We need a support for a dummy pull, a battery holder and the lower edge of a removable front panel, under a built-in gas hob. Datum: middle of the deck's front edge, top face.

- Mount to M4 nuts 130 mm each side, 218 and 252 mm down. Your mounting plane is 1.5 mm ahead.
- A 21.3 mm gas pipe passes through that plane on the centre line, 231.9 mm down. It is already in place when you go on from below.
- The pull's flat top rests on you and is spot-welded to you, its underside 286.8 mm down. Its front edge, 64.5 mm ahead, takes 150 N downward.
- The panel's lugs lie on your front, with M4 screws from the front 123 mm each side and 278.5 mm down.
- The battery holder's body is 33 x 24 mm, centred 60 mm right and 28 mm ahead. It enters from below, with its flange underneath and two M3 screws 46 mm apart.

Spray and grease reach it. Build 2,000 a year.

The load sits well ahead of the screws, so bending sets the thickness. I use 2.66 mm 304, laser cut and folded once into an upright plate with a 44 mm shelf.

At the lower screws the moment is 150 N x 61.7 mm = 9,250 N·mm. Counting only 40 mm of plate at each side, less the 5.5 mm holes, the stress is about 115 MPa, against a yield of about 205 MPa.

The plate has two ears for the screws and a dip between them that is open at the top. The bracket can therefore slide up past the fitted pipe. The 5.5 mm holes take up scatter from folds and welds.

The shelf has a 33.6 x 24.6 mm opening for the battery holder and two 3.4 mm holes. The panel's screws go into M4 threads in the plate itself, which saves two nuts. They lie less than 6 mm from the fold, so they are drilled and tapped after folding.

CAD program (CadQuery, mm):

```python
"""Handle bracket."""

import cadquery as cq

THIN, THICK, HEAVY = 1.21, 1.52, 2.66  # 18, 16 and 12 gauge sheet, bent to an inside radius of one thickness
SCREW_X = 130  # mounting screws, each side of the centre line
HANDLE_SCREWS = (-218, -252)
M3_CLEAR = 3.4
M4_WIDE = 5.5  # holes that take up the scatter of bends and welds
LUG_X = 123
LUG_Z = -278.5
HANDLE_Z = -285.6
EAR, SHELF = 11, 44  # metal round a screw in a tab or foot; depth of the flange under the handle
BRACKET_W = 200
FOOT_X = 140
PIPE = 21.3
BATTERY_X = 60
BATTERY_Y = -28
HOLDER_W = 33
HOLDER_D = 24
HOLDER_SCREWS = 46
SHELF_Z = HANDLE_Z - THIN - HEAVY  # underside of the handle bracket
SIDES = (-1, 1)


def both_sides(half):
    """An outline from its right half."""
    return [*half, *[(-x, y) for x, y in reversed(half)]]


tapped = True

top, waist = HANDLE_SCREWS[0] + EAR, HANDLE_SCREWS[1] - EAR  # two ears, and a dip between them for the inlet pipe
outline = both_sides([(FOOT_X, SHELF_Z), (FOOT_X, top), (BRACKET_W / 2, top), (PIPE, waist)])
upright = cq.Workplane("XZ", origin=(0, -THICK, 0))
shelf = cq.Workplane("XY", origin=(0, -THICK - SHELF, SHELF_Z)).box(
    2 * FOOT_X, SHELF, HEAVY, centered=(True, False, False)
)
bracket = (
    upright.polyline(outline).close().extrude(HEAVY)
    .union(shelf)
    .edges(cq.selectors.NearestToPointSelector((0, -THICK - HEAVY, SHELF_Z + HEAVY)))
    .fillet(HEAVY)
    .edges(cq.selectors.NearestToPointSelector((0, -THICK, SHELF_Z)))
    .fillet(2 * HEAVY)
)

bracket = bracket.cut(
    upright.pushPoints([(s * SCREW_X, z) for s in SIDES for z in HANDLE_SCREWS])
    .circle(M4_WIDE / 2)
    .extrude(HEAVY)
)

battery = cq.Workplane("XY", origin=(BATTERY_X, BATTERY_Y, SHELF_Z))
holder = battery.rect(HOLDER_W + 0.6, HOLDER_D + 0.6).extrude(HEAVY).edges("|Z").fillet(1)
holder_screws = (
    battery.pushPoints([(s * HOLDER_SCREWS / 2, 0) for s in SIDES])
    .circle(M3_CLEAR / 2)
    .extrude(HEAVY)
)
bracket = bracket.cut(holder).cut(holder_screws)

if tapped:  # M4, for the panel's lugs
    bracket = bracket.cut(
        upright.pushPoints([(s * LUG_X, LUG_Z) for s in SIDES]).circle(2).extrude(HEAVY)
    )

result = bracket
```
